The see-through lid of a bench centrifuge swings 105° on a single pin, which is yours to design.

Measured along the hinge from the machine's middle, four ABS lugs of the housing stand at ±22 and ±30.7 mm, and four polycarbonate ears of the lid at ±17.65 and ±26.35 mm. All are about 4 mm thick. The holes are 3.1 mm in the two inner lugs, and 3.25 mm in the outer lugs and the ears.

The pin goes in last, from the right, and must not wander out afterwards. The lid must stay free to turn.

With the lid open, someone may push its edge with 20 N, 138 mm out, against stops 6 mm from the axis. That loads each ear with 20 × 138 / 6 / 4 = 115 N across the pin.

The hinge is wiped with water, neutral cleaner and 70% ethanol. We need 20,000 a year.

Eight holes lie in line and only one has to grip, so the pin is a plain 3 mm shank that holds at the end which enters last. Under the head it is knurled to 3.3 mm, 0.05 mm over the hole in the right outer lug. The knurl ends inside that lug, so the ears turn on smooth shank with 0.25 mm of play.

The shank is 65.6 mm long, to span lugs that measure 65.4 mm overall. A 5 mm head stops it, and the last 1.2 mm narrows to 1.8 mm to find the next hole.

Taken as a beam between the middles of ear and lug, the shank sees at most 115 × 4.35 = 500 N mm, or 190 MPa, which drawn 304 wire bears. Stainless also stands the wet wiping. The head takes only 3.2 mm of wire, so it is cold headed in one blow.

The model, in build123d:

```python
"""Hinge pin, drawn upright: z = 0 is under the head, 32.8 mm right of the machine's middle, and the shank runs left along -z.
The knurl is drawn plain."""

from build123d import *

hinge_d = 3
lug_x = 22
lug_t = 4
ear_step = 4.35
outer_lug_x = lug_x + 2 * ear_step
knurl_d = 3.3


def outline(*points):
    """A polygon; a third number rounds that corner."""
    with BuildSketch() as sketch:
        Polygon(*[p[:2] for p in points], align=None)
        for x, y, radius in (p for p in points if len(p) > 2 and p[2]):
            fillet(sketch.vertices().sort_by_distance((x, y, 0))[0], radius)
    return sketch.sketch


def turned(*points):
    """A solid of revolution about z from (radius, height) points."""
    with BuildPart() as part:
        with BuildSketch(Plane.XZ):
            add(outline(*points))
        revolve(axis=Axis.Z)
    return part.part


hinge_length = 2 * outer_lug_x + lug_t + 0.2
hinge_profile = [(0, 1.2), (2.1, 1.2), (2.5, 0.8), (2.5, 0), (knurl_d / 2, 0), (knurl_d / 2, 0.5 - lug_t), (hinge_d / 2, -lug_t),
                 (hinge_d / 2, 1.2 - hinge_length), (hinge_d / 2 - 0.6, -hinge_length), (0, -hinge_length)]

result = turned(*hinge_profile)
```
